- A hoop that keeps the hem of a robot's plastic skirt round and ties it to the chassis.
- Datum: the robot's axis and the top face of its round chassis plate, which is 496 mm across.
- Outside: the skirt, 3.9 mm ABS with an inside radius of 256.1 mm at this height. The front half stays on for good. The rear half comes off for service, held by M4 screws at 10°, 60°, 120° and 170° round the back, 10 mm below the datum.
- Four steel lugs lie on the chassis at 45°, 135°, 225° and 315° and are joined to the hoop's top edge, which is level with the datum.
- Load: the skirt's 6 kg, and a 50 N shove from any side.
- Damp floors.
- 300 a year.

A long, thin hoop with one section is cheapest as flat bar, rolled and butt-welded; cutting it from plate would waste the whole middle. Mild steel takes the weld and the lugs.

The bar is 20 × 3 mm on edge. Its outside radius is 255.95 mm, which leaves 0.15 mm for adhesive to the fixed front half. Inside, it clears the chassis plate by almost 5 mm.

The rear half's screws go into four M4 threads, tapped straight into the bar at mid height. Three millimetres give just over four turns, enough for a light panel, and no loose nuts can drop into the base. An M4 × 8 screw stands only about 1 mm proud inside, clear of the plate. The holes are tapped in a jig after rolling and welding, so that the hoop's spring-back doesn't shift them. Paint keeps the damp off.

The model, in CadQuery:

```python
"""Skirt ring. z = 0 is its lower edge, 20 mm below the top face of the chassis plate; +x is the robot's left, from which the angles run, and +y its back."""

import cadquery as cq

BOND = 0.15
SKIRT_WALL = 3.9
SKIRT = [(-15, 253, 253, 253, 2, 2), (60, 260, 260, 260, 2, 2), (160, 260, 260, 260, 2, 2), (300, 255, 258, 254, 2, 2), (500, 231, 237, 229, 2, 2),
         (700, 184, 191, 179, 2, 2), (840, 139, 141, 127, 2, 2), (920, 111, 109, 91, 2, 2), (980, 96, 91, 68, 2, 2), (1030, 93, 81, 64, 2, 2), (1120, 91, 70, 62, 2, 2)]
SKIRT_SCREW_ANGLES = (10, 60, 120, 170)
RING_H = 20
RING_T = 3
RING_R = SKIRT[1][1] - SKIRT_WALL - BOND


def rod(angle, d, half=12):
    """A drill's way through a wall."""
    return (
        cq.Workplane("YZ", origin=(RING_R, 0, RING_H / 2))
        .circle(d / 2)
        .extrude(half, both=True)
        .rotate((0, 0, 0), (0, 0, 1), angle)
    )


ring = cq.Workplane("XY").circle(RING_R).circle(RING_R - RING_T).extrude(RING_H)
for angle in SKIRT_SCREW_ANGLES:
    ring = ring.cut(rod(angle, 4))

result = ring
```
